- Touch surface on a toy's head, and the window for its remote control: it looks black, yet infrared from any side must reach the receiver below.
- Datum: heights from the circuit board's upper face; x rearward from the skull's hinge.
- Skull window: straight sides 21.5 mm apart from x −10.6 to 4.6, bowed ends reaching x −12.45 and 6.35, and eased by almost 0.2 mm more at the seam. The skull's crown is 12.4 mm above the board.
- The skull closes from both sides. At x −6.6 each half has a notch 2.55 mm high that also holds the 1.2 mm board; the notches' floors are 26.2 mm apart.
- Receiver: 5 × 7 mm, 8.5 mm high, at x −5.2.
- Touch spring: 6 mm across at x 1, free length 12 mm, to be pressed to 10.4 mm.
- Children tap it, and the toy is dropped.
- Quantity: 100,000 a year.

Black to the eye and clear to infrared means a dyed PC that passes infrared; PC also stands taps and falls. It is injection moulded as a hollow cap that opens downward.

The cap follows the window with 0.15 mm of play at its foot, which its draft widens to about 0.37 mm a side at the height of the crown. It rises 13.4 mm, 1 mm above the crown, so a finger finds it. The receiver looks up through it. Its roof is 1.4 mm thick and clears the middle of the 8.5 mm receiver by about 2 mm.

Over the spring the inside is flat at 10.0 mm, so with the cap held down on the board the coil is pressed by 2 mm and bears squarely. The plastic is about 3.4 mm thick there, and the touch sensor must be tuned for that.

No screws are needed. Two feet, 1.2 mm thick and 25.8 mm over their ends, lie on the board. Foot and board make 2.4 mm in the 2.55 mm notch, so closing the skull traps both. But the spring pushes 7.6 mm behind the feet, and the 0.15 mm left in the notch lets it tip the cap until its rear edge stands about 0.6 mm high. Tipped about the board's front edge, at x −10.4, the cap leans by 2° and its flat rises 0.4 mm over the spring. A flat at 10.4 mm would thus press the coil only to 10.8 mm; from 10.0 mm it rises to the 10.4 mm asked. A finger on the rear edge pushes the cap down again, so it rocks a little when tapped.

The part in FreeCAD (millimetres):

```python
"""Forehead cap. The touch cap, black to the eye and clear to the handset's infrared. It stands on the head board, and its two feet share the board's notches.

Drawn in side view: X rearward from the skull's hinge, Y up, Z to the toy's left. The board's upper face lies at Y = 27.8.
"""

import math
import FreeCAD as App
import Part
from FreeCAD import Vector

DRAFT = 1  # degrees
SLOPE = math.tan(math.radians(DRAFT))
CORNER_R = 0.6  # where walls meet on the inside
BOARD_T = 1.2
CAP = [(-15.5, 26, 26, 0, 26, 2.6, 2), (-12.3, 20, 34.3, 14, 26, 2.6, 2), (-6, 18, 39.5, 18, 26, 2.6, 2), (1, 18, 41.2, 19, 26, 2.6, 2), (8, 20, 39.4, 17, 26, 2.6, 2),
       (15, 26, 26, 0, 26, 2.6, 2)]
CAP_WINDOW = [(-10.6, 10.6), (-12.3, 0), (-10.6, -10.6), (4.6, -10.6), (6.2, 0), (4.6, 10.6)]  # x and z
CAP_CORNERS = [0, 2, 3, 5]
HEAD_BOARD_Y = 26.6
HEAD_BOARD_W = 28
HEAD_BOARD_RIBS = (-6.6, 9)
CAP_FOOT_Y = HEAD_BOARD_Y + BOARD_T
TOUCH_SPRING_X = 1
TOUCH_SPRING_D = 6
TOUCH_SPRING_L = 10.4
CAP_LIFT = 0.4  # the spring tips the cap up by this over itself, as far as the notches let the feet rise


def glide(rows, count):
    """Rows at even steps on smooth curves through the given ones; an end row without width closes round."""
    steps = [math.hypot(b[0] - a[0], max(abs(v - u) for u, v in zip(a[1:4], b[1:4]))) ** 0.8 for a, b in zip(rows, rows[1:])]
    rates = [[(v - u) / h for u, v in zip(a, b)] for a, b, h in zip(rows, rows[1:], steps)]
    slopes = [[(p * k + q * h) / (h + k) if p * q > 0 else 0 for p, q in zip(a, b)] for a, b, h, k in zip(rates, rates[1:], steps, steps[1:])]
    ends = [[0, *(1.15 * v for v in rates[k][1:4]), 0, 0, 0] if rows[k][3] == 0 else rates[k] for k in (0, -1)]
    slopes, run, out = [ends[0], *slopes, ends[1]], [0], []
    for h in steps:
        run.append(run[-1] + h)
    first, last = 0.12 * steps[0] * (rows[0][3] == 0), run[-1] - 0.12 * steps[-1] * (rows[-1][3] == 0)
    for i in range(count):
        s = first + (last - first) * i / (count - 1)
        k = min(sum(r <= s for r in run), len(steps)) - 1
        t, h = (s - run[k]) / steps[k], steps[k]
        out.append([(1 + 2 * t) * (1 - t) ** 2 * a + t * (1 - t) ** 2 * h * p + t * t * (3 - 2 * t) * b + t * t * (t - 1) * h * q
                    for a, b, p, q in zip(rows[k], rows[k + 1], slopes[k], slopes[k + 1])])
    return out


def spline(points, periodic=False):
    """A smooth edge through the points, at even parameters."""
    curve = Part.BSplineCurve()
    curve.interpolate(Points=points, PeriodicFlag=periodic, Parameters=[float(i) for i in range(len(points) + periodic)])
    return curve.toShape()


def body(rows, wall=0.0, count=16, around=24):
    """A smooth solid along X through rows (x, low, high, half width, height of the widest line, fullness above, fullness below).
    Fullness 2 is an ellipse. wall gives the room inside."""
    grid = []
    for x, low, high, half, widest, above, below in glide(rows, count):
        ring = []
        for k in range(around):
            c, s = -math.cos(2 * math.pi * k / around), math.sin(2 * math.pi * k / around)
            n, rise = (above, high - widest) if s > 0 else (below, widest - low)
            r = (abs(c) ** n + abs(s) ** n) ** (-1 / n)
            ring.append(Vector(x, widest + rise * r * s, half * r * c))
        grid.append(ring)
    if wall:
        inward = lambda i, k: (grid[min(i + 1, count - 1)][k] - grid[max(i - 1, 0)][k]).cross(grid[i][(k + 1) % around] - grid[i][k - 1]).normalize()
        grid = [[p + inward(i, k) * wall for k, p in enumerate(ring)] for i, ring in enumerate(grid)]
        for i in (0, -1):
            x = sum(p.x for p in grid[i]) / around
            grid[i] = [Vector(x, p.y, p.z) for p in grid[i]]
    return Part.makeLoft([Part.Wire([spline(ring, True)]) for ring in grid], True, False, False, 8)


def inset(points, by):
    """The outline moved inward."""
    turn = math.copysign(1, sum(a[0] * b[1] - a[1] * b[0] for a, b in zip(points, [*points[1:], points[0]])))
    out = []
    for a, b, c in zip([points[-1], *points[:-1]], points, [*points[1:], points[0]]):
        a, b, c = Vector(*a, 0), Vector(*b, 0), Vector(*c, 0)
        u, v = (b - a).normalize(), (c - b).normalize()
        p = b + Vector(-u.y - v.y, u.x + v.x, 0) * (turn * by / (1 + u.dot(v)))
        out.append((p.x, p.y))
    return out


def outline(points, y, corners):
    """A closed wire of (x, z) points at height y: splines from corner to corner (by their numbers)."""
    at = [Vector(x, y, z) for x, z in points]
    runs = [(at + at)[a:b + 1] for a, b in zip(corners, [*corners[1:], corners[0] + len(at)])]
    return Part.Wire([Part.LineSegment(*run).toShape() if len(run) == 2 else spline(run) for run in runs])


def upright_prism(points, y0, y1, slope=SLOPE, corners=None):
    """An outline of (x, z) points, drawn from height y0 to y1 with draft."""
    return Part.makeLoft([outline(points, y0, corners), outline(inset(points, slope * abs(y1 - y0)), y1, corners)], True, True)


def cap_window(by, y0, y1):
    return upright_prism(inset(CAP_WINDOW, by), y0, y1, SLOPE, CAP_CORNERS)


def stadium(x, length, width, y0, y1):
    """A slot shape along X, from a centre at x to one at x + length, upright from y0 to y1."""
    r = width / 2
    a, b, c, d = Vector(x, y0, -r), Vector(x + length, y0, -r), Vector(x + length, y0, r), Vector(x, y0, r)
    rim = Part.Wire([
        Part.LineSegment(a, b).toShape(),
        Part.Arc(b, Vector(x + length + r, y0, 0), c).toShape(),
        Part.LineSegment(c, d).toShape(),
        Part.Arc(d, Vector(x - r, y0, 0), a).toShape(),
    ])
    return Part.Face(rim).extrude(Vector(0, y1 - y0, 0))


x = HEAD_BOARD_RIBS[0]
hollow = body(CAP, 1.4, count=12).common(cap_window(1.3, CAP_FOOT_Y - 1, 45))
hollow = hollow.makeFillet(CORNER_R, [edge for edge in hollow.Edges if edge.CenterOfMass.y > CAP_FOOT_Y])
hollow = hollow.cut(stadium(TOUCH_SPRING_X, 5, TOUCH_SPRING_D + 1, CAP_FOOT_Y + TOUCH_SPRING_L - CAP_LIFT, 45))  # flat for the touch spring

cap = body(CAP, count=12).common(cap_window(0, CAP_FOOT_Y, 45))
cap = cap.fuse(Part.makeBox(4, 1.2, HEAD_BOARD_W - 2 * 1.1, Vector(x - 2, CAP_FOOT_Y, 1.1 - HEAD_BOARD_W / 2))).removeSplitter()
cap = cap.cut(hollow).removeSplitter()

result = cap
Part.show(result)
```
